- Left wall of a tracked robot's hull; it carries one track outdoors. Two a year.
- Positions in mm (ahead, above) from the drive axle.
- Folded pan, welded along the edge: front 1012, rear −81, floor −78, top 203; lower front bevel 62 × 62; outer bend radius 9.
- Shaft housing: 90 spigot, eight M6 on 108, first at 22.5°. Gear case: four M8 at (−55, ±55) and (128, ±46).
- Arm pivots: 35 spigots, three M5 on 47 (one ahead), at 911, 723, 519 and 325, all −24.
- Pins with 11.9 spigots, from each pivot: (−74.6, 20.4) and (51.3, 7.7); from the second and third also (−184, 32).
- Idler: press-in M10 studs at 922 and 872, 69 up; tensioner, two M6 at (802, 69 ± 14).
- Return roller: M10 at (398, 108).
- Bumper strut: M6 at (854, 184), M5 at 166, 152 and 138 up.
- Loads, 92 outside the wall: chain 2.2 kN, idler 4 kN.

Everything on this side of the robot bolts or welds to one plane, so I make it one flat plate and let the laser set all the positions together. Its outline follows the folded pan, with 9 mm corners where the pan bends, so the weld runs along an even edge.

The plate is 6 mm of S355. That gives the M6 threads one diameter of engagement, so the shaft housing needs no nuts inside. The chain's 2.2 kN acts 92 mm out and makes 202 N m. On eight screws round a 108 mm circle the worst one sees 4 × 202 / (8 × 0.108) = 0.94 kN, which is little for an M6.

The holes for the spigots have 0.2 to 0.3 mm of play. Only the two stud holes are reamed, to 10.5 mm, because the studs' ribbed necks must grip there. The gear case's screws pass through 9 mm holes, so the wall doesn't fight the case's own location.

The model, in CadQuery:

```python
"""Left side. x points to the rear, y to the robot's right, z up; the drive axle lies at x = 454, z = 174."""

import math
import cadquery as cq

CLEAR = {2.5: 2.9, 3: 3.4, 4: 4.5, 5: 5.5, 6: 6.6, 8: 9, 10: 11}
HULL_FRONT, HULL_REAR, HULL_BOTTOM, HULL_TOP = -558, 535, 96, 377
HULL_Y, SIDE_T, PAN_T, PAN_R, GLACIS = 190, 6, 4, 5, 62
HULL_IN = HULL_Y - SIDE_T
SHOE_T = 3
PAD_H = 13
WHEEL_D = 174
WHEEL_X = (-372, -184, 20, 214)
WHEEL_Z = PAD_H + SHOE_T + WHEEL_D / 2
IDLER_AT = (-524.75, 243)
RETURN_AT = (56, 282)
PIVOT_Z = 150
ARM_REACH = 85
ARM_W = 42
BUMP = 19
DROOP = 6
PIVOT_X = [x - ARM_REACH for x in WHEEL_X]
ARM_END = (ARM_REACH, WHEEL_Z - PIVOT_Z)
LEVER_W = 24
DAMPED = (1, 2)
DAMPER_FOOT = (184, 32)
ARM_TAIL_TURN = 205
REBOUND_ALONG = 46
BOSS_D = 35
BOSS_PCD = 47
STOP_D = 24
STOP_ALONG = 70
PIN_SPIGOT = 12.2
SLIDE_SCREW_X = (-468, -418)
JACK_X = (-356, -340)
STUD_HOLE = 10.5
DRIVE_AT = (454, 174)
HOUSING_D = 90
HOUSING_PCD = 108
CASE_LUGS = ((-55, 55), (128, 46))
STRUT_END = (-400, 358)
GUSSET_SCREW_Z = (340, 326, 312)


def both(size):
    return (-size, size)


def circle(d, count, start=0):
    return [(d / 2 * math.cos(a), d / 2 * math.sin(a)) for a in (math.radians(start + 360 * k / count) for k in range(count))]


def within(centres, places):
    return [(cx + x, cz + z) for cx, cz in centres for x, z in places]


def turned(x, y, angle):
    a = math.radians(angle)
    return (x * math.cos(a) - y * math.sin(a), x * math.sin(a) + y * math.cos(a))


# Places on the side, as (x, z)
PIVOTS = [(x, PIVOT_Z) for x in PIVOT_X]
STOP_AT = turned(STOP_ALONG, (ARM_W + STOP_D) / 2, math.degrees(math.atan2(ARM_END[1], ARM_END[0])) + BUMP)
REBOUND_AT = turned(REBOUND_ALONG, -(LEVER_W + STOP_D) / 2, ARM_TAIL_TURN - DROOP)
BOSS_SCREWS = within(PIVOTS, circle(BOSS_PCD, 3, 60))
STOPS = within(PIVOTS, [STOP_AT, REBOUND_AT])
DAMPER_FEET = within([PIVOTS[k] for k in DAMPED], [DAMPER_FOOT])
SLIDE_STUDS = [(x, IDLER_AT[1]) for x in SLIDE_SCREW_X]
JACK_SCREWS = [(sum(JACK_X) / 2, IDLER_AT[1] + z) for z in both(14)]
HOUSING_SCREWS = within([DRIVE_AT], circle(HOUSING_PCD, 8, 22.5))
BRACKET_SCREWS = [(DRIVE_AT[0] - x, DRIVE_AT[1] + z) for x, y in CASE_LUGS for z in both(y)]  # lugs measured toward the motor, forward
GUSSET_SCREWS = [(STRUT_END[0], z) for z in GUSSET_SCREW_Z]

HULL_OUTLINE = [(HULL_FRONT, HULL_TOP), (HULL_FRONT, HULL_BOTTOM + GLACIS), (HULL_FRONT + GLACIS, HULL_BOTTOM), (HULL_REAR, HULL_BOTTOM), (HULL_REAR, HULL_TOP)]

plate = (
    cq.Workplane("XZ", origin=(0, -HULL_IN, 0))
    .polyline(HULL_OUTLINE)
    .close()
    .extrude(SIDE_T)
    .edges("|Y and (not >Z)")
    .fillet(PAN_R + PAN_T)
)

result = (
    plate.faces("<Y")
    .workplane(origin=(0, -HULL_Y, 0))
    .pushPoints(PIVOTS)
    .hole(BOSS_D + 0.2)
    .pushPoints(BOSS_SCREWS)
    .hole(CLEAR[5])
    .pushPoints(STOPS + DAMPER_FEET)
    .hole(PIN_SPIGOT)
    .pushPoints(JACK_SCREWS + [STRUT_END])
    .hole(6)
    .pushPoints(GUSSET_SCREWS)
    .hole(5)
    .pushPoints(SLIDE_STUDS)
    .hole(STUD_HOLE)
    .pushPoints([RETURN_AT])
    .hole(CLEAR[10])
    .pushPoints([DRIVE_AT])
    .hole(HOUSING_D + 0.2)
    .pushPoints(HOUSING_SCREWS)
    .hole(6)
    .pushPoints(BRACKET_SCREWS)
    .hole(CLEAR[8])
)
```
